The cables of a robot arm rise through the hollow, oil-filled reducer of its first axis. This part keeps oil and cables apart. It turns with the reducer's output and the frame above it.

Heights run upward from the underside of the output.
- Output: a 72 mm bore from 0 to 10, and three M5 threads on a 90 mm circle in the underside, which is open below. The threads pass through into the oil at 10, where the gear spins right above them.
- A gear with a 76 mm bore spins round the part from 10 to 147, at up to 1,650 rpm. They must not touch.
- Frame: a 72 mm bore from 168 to 190.
- At the top, a split rubber grommet needs a rim 8 mm thick with a 58 mm hole, its upper face at 200.
- Inside, a 28 mm harness splits into two jackets of 20.5 mm, beside a 10 mm hose.
- Gear oil outside; temperature changes by 40 K.
- 1,500 a year.

Both bores are still relative to this part, so two O-rings are enough to seal them. The three screw threads open into the oil as well, so the screws go in with threadlocker, which seals them. The sleeve carries no load. That allows acetal, which stands oil, is smooth to the cable jackets and turns quickly from tube.

The body is 71.7 mm across, which leaves 2.15 mm to the spinning gear. A 63 mm bore gives the harness room to split and leaves a wall of 4.35 mm, or 2.95 mm under the O-ring grooves. From their floors to the bores is 1.55 mm, for a 2 mm cord, so each ring is squeezed by 0.45 mm.

A 5 mm flange takes the three screws from below, and a cone leads the cables in. The screws are M5 × 12: they reach 7 mm into the output and end 3 mm short of the gear. Screws of 16 mm would hit it. At the top the bore narrows to 58 mm over 8 mm for the grommet.

Fixed at its foot, the sleeve grows upward by 200 × 110 × 10⁻⁶ × 40 = 0.9 mm. The upper groove lies at 177, well inside its bore, so the ring may slide.

The part in CadQuery (millimetres):

```python
"""Cable sleeve. Leads the harness through the oil of axis 1.

Z counts from the floor under the robot; the underside of the output is at z = 104.
"""

import cadquery as cq

LEAD = 0.5  # lead-in chamfer
CLEAR = 5.5
GROOVE_WIDE = 2.8
GROOVE_DEEP = 1.55

REDUCER_SPIGOT = 16
HOLLOW_D = 72
BASE_TOP = 120
SLEEVE_FOOT, SLEEVE_TOP = BASE_TOP - REDUCER_SPIGOT, 304
SLEEVE_NECK_D = 58
SLEEVE_NECK = 8
SLEEVE_GROOVES = (109, 281)

bottom = SLEEVE_FOOT - 5
neck = SLEEVE_TOP - SLEEVE_NECK
flange_r, body_r = 104 / 2, (HOLLOW_D - 0.3) / 2
bore_r, neck_r = 63 / 2, SLEEVE_NECK_D / 2

# Half section (radius, place), with a lead-in on each square outside corner
CABLE_SLEEVE = [
    (72 / 2, bottom),
    (flange_r - LEAD, bottom),
    (flange_r, bottom + LEAD),
    (flange_r, SLEEVE_FOOT - LEAD),
    (flange_r - LEAD, SLEEVE_FOOT),
    (body_r, SLEEVE_FOOT),
    (body_r, SLEEVE_TOP - LEAD),
    (body_r - LEAD, SLEEVE_TOP),
    (neck_r + LEAD, SLEEVE_TOP),
    (neck_r, SLEEVE_TOP - LEAD),
    (neck_r, neck + LEAD),
    (neck_r + LEAD, neck),
    (bore_r, neck),
    (bore_r, SLEEVE_FOOT - 0.5),
]

sleeve = cq.Workplane("XZ").polyline(CABLE_SLEEVE).close().revolve(360, (0, 0), (0, 1))

# Screw holes through the flange
screws = (
    cq.Workplane("XY", origin=(0, 0, bottom))
    .polarArray(90 / 2, 0, 360, 3)
    .circle(CLEAR / 2)
    .extrude(8)
)
sleeve = sleeve.cut(screws)

# O-ring grooves
for level in SLEEVE_GROOVES:
    groove = (
        cq.Workplane("XY", origin=(0, 0, level - GROOVE_WIDE / 2))
        .circle((HOLLOW_D + 1) / 2)
        .circle(HOLLOW_D / 2 - GROOVE_DEEP)
        .extrude(GROOVE_WIDE)
    )
    sleeve = sleeve.cut(groove)

result = sleeve
```
